Datum: the fan's axis, at the rim of its housing; y to the rear, heights upward.

- Holds a 2.5 litre dust bag above a 650 W mains fan. Suction reaches 19 kPa.
- Stands on the fan housing's rim, 120 mm across, with three 2.9 mm screws on a 65 mm radius, one at the rear. The fan draws through a rubber collar, 48 mm wide inside, that presses on this part from below.
- Fits a tower 158.8 mm wide inside, from y −78.4 to 148.4, corners R46.5, narrowing to 156 at the datum. The tower's rim is at height 142.
- A riser with a 39 mm rubber sleeve enters from below at x −48, y 64.
- A foam filter, 109 × 6 mm, lies over the fan's eye and needs air under it.
- The lid's knuckles, 5.2 mm wide, turn at x ±26, y 115.5, height 141, on 2.5 mm pins. Open at 125°, the lid rests on this part. Its foam gasket ends at height 135.5.
- A connector, 12 × 4.8 mm, sits at x 15, y 106.3.
- A switch that feels the bag is glued inside the rear wall. Its lead, 1.2 mm thick, leaves through the floor at x −30, y 92, and is potted there.
- 60,000 a year.

The part is a tub with a flange, moulded in flame-retardant PC-ABS because a mains motor runs under it. It opens upward, so the core draws straight out. Only the holes for the hinge pins lie across the draw; a slide on each side forms them.

The wall is 3.2 mm. Taken as a strip 134 mm high, it sees at most 0.75 × 0.019 × (134/3.2)² = 25 MPa at full suction, about half of what the material bears. Large corner radii stiffen it further.

The flange is 2.4 mm thick, fills the tower and squeezes the lid's gasket by 0.9 mm. Four gussets, 24 mm deep, carry it at the hinge, where the open lid leans. Lugs on each side of a knuckle grip the pins in 2.48 mm holes.

In the floor, seven slots 3.6 mm wide form a screen over the fan's eye. Eight ribs hold the filter 3 mm up so that air spreads under it, and a ring of 108 mm pinches its edge. The riser's hole is 38.3 mm, so the sleeve is squeezed tight.

CAD program (build123d, mm):

```python
"""Bag chamber. The brief's datum lies at x 0, y 154, z 268 here."""

from functools import cache
from math import acos, atan2, cos, degrees, hypot, radians, sin, sqrt, tan
from build123d import *

WALL, DRAFT = 2.2, 0.6
COVE = WALL / 2
RIB_COVE = 0.5
CLEAR = 3.2
PIN_TIGHT = 2.48
FAR = 400  # beyond any piece
DOCK_WALL = 3.5
INNER_WALL = 3.2
TOWER_HALF, TOWER_FRONT, TOWER_BACK, TOWER_CORNER, RIM = 83, 72, 306, 50, 410
HINGE = (269.5, 409)
HINGE_X = 26
KNUCKLE = 2.6
CHAMBER_FLOOR = 268
CHAMBER_DECK = 402
GUSSET, GUSSET_X, GUSSET_Y = 24, (24, 31), (253, 298)
DOCK_FAN_Y = 154
RISER = (-48, 218)
MOTOR_FILTER = (108, 6)
FILTER_RIBS = 3
BAG_SWITCH = (-30, 246)
CHAMBER_SCREWS = [(65 * cos(radians(a)), DOCK_FAN_Y + 65 * sin(radians(a))) for a in (90, 210, 330)]
DECK_LEAD = (15, 260.3)


def poly(*corners):
    """A face through corners (x, y) or (x, y, radius)."""
    points = [Vector(c[0], c[1]) for c in corners]
    runs = []
    for k, c in enumerate(corners):
        p, radius = points[k], c[2] if len(c) > 2 else 0
        if not radius:
            runs.append((p, None, p))
            continue
        a, b = (points[k - 1] - p).normalized(), (points[(k + 1) % len(points)] - p).normalized()
        half = acos(a.dot(b)) / 2
        back = radius / tan(half)
        runs.append((p + a * back, p + (a + b).normalized() * (radius / sin(half) - radius), p + b * back))
    edges = []
    for (start, middle, end), following in zip(runs, runs[1:] + runs[:1]):
        if middle is not None:
            edges.append(Edge.make_three_point_arc(start, middle, end))
        if (following[0] - end).length > 1e-6:
            edges.append(Edge.make_line(end, following[0]))
    face = Face(Wire(edges))
    return face if face.normal_at().Z > 0 else -face


def rect(x0, x1, y0, y1, r=0):
    return poly((x0, y0, r), (x1, y0, r), (x1, y1, r), (x0, y1, r))


def polar(r, angle, x=0, y=0):
    return x + r * cos(radians(angle)), y + r * sin(radians(angle))


def hull(*circles):
    """The face that a band round the circles (x, y, r) encloses; they run anticlockwise."""
    normals = []
    for (x, y, r), (u, v, s) in zip(circles, circles[1:] + circles[:1]):
        normals.append(degrees(atan2(v - y, u - x) - acos((r - s) / hypot(u - x, v - y))))
    edges = []
    for k, (x, y, r) in enumerate(circles):
        u, v, s = circles[(k + 1) % len(circles)]
        turn = (normals[k] - normals[k - 1]) % 360
        edges.append(Edge.make_three_point_arc(*(polar(r, normals[k - 1] + turn * f, x, y) for f in (0, 0.5, 1))))
        edges.append(Edge.make_line(polar(r, normals[k], x, y), polar(s, normals[k], u, v)))
    return Face(Wire(edges))


def slot(a, b, r):
    return hull((*a, r), (*b, r))


def prism(sketch, z0, z1, draft=DRAFT):
    """The sketch at z0, extruded to z1; it narrows that way by the draft."""
    sketch = sketch if sketch.normal_at().Z > 0 else -sketch
    solid = extrude(sketch, amount=abs(z1 - z0), taper=draft, mode=Mode.PRIVATE, clean=False).solids()[0]
    return Pos(0, 0, z0) * (solid if z1 > z0 else solid.mirror(Plane.XY))


def along_x(sketch, x0, x1, draft=0):
    """The same for a sketch in y and z."""
    return Plane.YZ * prism(sketch, x0, x1, draft)


def rod(at, d, z0, z1, draft=0):
    """A round boss or hole of diameter d at z0."""
    base, height = Plane((*at, z0), x_dir=(1, 0, 0), z_dir=(0, 0, z1 - z0)), abs(z1 - z0)
    return Solid.make_cone(d / 2, d / 2 - height * tan(radians(draft)), height, base) if draft else Solid.make_cylinder(d / 2, height, base)


def rod_x(at, d, x0, x1, draft=0):
    return Plane.YZ * rod(at, d, x0, x1, draft)


def turned(*corners, at=(0, 0)):
    """A section (r, z) revolved about an upright axis."""
    return Pos(*at) * Rot(0, 0, -90) * revolve(Plane.XZ * poly(*corners), Axis.Z, mode=Mode.PRIVATE).solids()[0]


def within(solid, other):
    return solid.intersect(other).solids()


def roots(solid, z, way=1):
    """The edges along which walls stand on the level z, or hang from it if way is -1."""
    faces = solid.faces()
    level = [f for f in faces.filter_by(Plane.XY) if abs(f.center().Z - z) < 1e-4 and f.normal_at().Z * way > 0]
    rims = {edge for face in level for edge in face.edges()}
    return ShapeList(edge for face in faces if face not in level for edge in face.edges() if edge in rims and (face.center().Z - z) * way > 0)


def eased(solid, radius, mouth):
    """The solid with its edges rounded, but for those round its mouth, which lies furthest along that axis."""
    rim = solid.faces().sort_by(mouth)[-1].edges()
    return solid.fillet(radius, [edge for edge in solid.edges() if edge not in rim])


def both(*shapes):
    """The shapes and their mirror images on the other side."""
    return [s for shape in shapes for s in (shape, shape.mirror(Plane.YZ))]


def grow(*solids):
    add(list(solids))


def cut(*solids):
    add(list(solids), mode=Mode.SUBTRACT)


def rib(x0, x1, thickness, root, tip, cove=RIB_COVE):
    """A rib along x, drafted, with rounded roots."""
    way, half = 1 if tip > root else -1, thickness / 2
    side = [(half + cove + 0.1, root - way), (half + cove + 0.1, root), (half, root, cove), (half - abs(tip - root) * tan(radians(DRAFT)), tip)]
    return along_x(poly(*side, *((-c[0], *c[1:]) for c in side[::-1])), x0, x1)


def tower_outline(inset):
    return rect(inset - TOWER_HALF, TOWER_HALF - inset, TOWER_FRONT + inset, TOWER_BACK - inset, TOWER_CORNER - inset)


def chamber_outline(grown):
    return rect(-71.5 - grown, 71.5 + grown, 86 - grown, 252 + grown, 33.5 + grown)


def connector_outline(grown):
    x, y = DECK_LEAD
    return rect(x - 6 - grown, x + 6 + grown, y - 2.4 - grown, y + 2.4 + grown)


def deck_gusset(x):
    """It carries the deck under the hinge, where the open lid bears."""
    y0, y1 = GUSSET_Y
    side = poly((y0, CHAMBER_DECK), (y0, CHAMBER_DECK - GUSSET), (y1 - 0.2, CHAMBER_DECK - 2), (y1, CHAMBER_DECK))
    return within(along_x(side, x - 2, x + 2), Pos(x, 0) * Rot(0, 0, 90) * rib(0, FAR, 1.8, CHAMBER_DECK, CHAMBER_DECK - GUSSET - 1))[0]


def hinge_lug(x0, x1, foot):
    y, z = HINGE
    side = poly((y - 3.4, foot), (y + 3.4, foot), (y + 3.1, z + 3.2, 3.1), (y - 3.1, z + 3.2, 3.1))
    return within(along_x(side, x0 - 1, x1 + 1), prism(rect(x0, x1, 0, FAR), foot, RIM + 10))[0]


@cache
def make_bag_chamber():
    """Its flange is the deck that shows behind the lid, and on which the open lid rests."""
    with BuildPart() as chamber:
        wall = INNER_WALL
        top, floor = CHAMBER_DECK + 2.4, CHAMBER_FLOOR + wall
        grow(prism(tower_outline(DOCK_WALL + 0.35), CHAMBER_DECK, top, 0), eased(prism(chamber_outline(wall), CHAMBER_DECK, CHAMBER_FLOOR), 1.5 * wall, Axis.Z))
        fillet(roots(chamber.part, CHAMBER_DECK, -1), COVE)
        cut(eased(prism(chamber_outline(0), top, floor), wall / 2, Axis.Z))
        # screen over the fan, ribs and ring of the motor filter, the holes of the riser and the leads, and the hinge
        for x in range(-18, 19, 6):
            reach = sqrt(22.5**2 - x**2) - 2
            cut(prism(slot((x, DOCK_FAN_Y - reach), (x, DOCK_FAN_Y + reach), 1.8), CHAMBER_FLOOR, floor, 0))
        r, bed = MOTOR_FILTER[0] / 2, floor + FILTER_RIBS + MOTOR_FILTER[1]
        grow(turned((r - 0.1, floor), (r + 1.9, floor), (r + 1.8, bed), (r, bed), at=(0, DOCK_FAN_Y)))
        fillet(roots(chamber.part, floor), COVE)
        grow(*(Pos(0, DOCK_FAN_Y) * Rot(0, 0, a) * rib(26, r + 1, 1.6, floor, floor + FILTER_RIBS) for a in range(0, 360, 45)))
        cut(rod(RISER, 38.3, CHAMBER_FLOOR, floor), rod(BAG_SWITCH, 2.6, CHAMBER_FLOOR, floor), *(rod(p, CLEAR, CHAMBER_FLOOR, floor) for p in CHAMBER_SCREWS))  # the lead is potted in its hole
        cut(prism(connector_outline(0.1), CHAMBER_DECK, top, 0))
        grow(*both(hinge_lug(HINGE_X - 6, HINGE_X - KNUCKLE - 0.3, top), hinge_lug(HINGE_X + KNUCKLE + 0.3, HINGE_X + 6, top)))
        cut(*both(rod_x(HINGE, PIN_TIGHT, HINGE_X - 7, HINGE_X + 7)))
        grow(*both(*map(deck_gusset, GUSSET_X)))
    return chamber.part


result = make_bag_chamber()
```
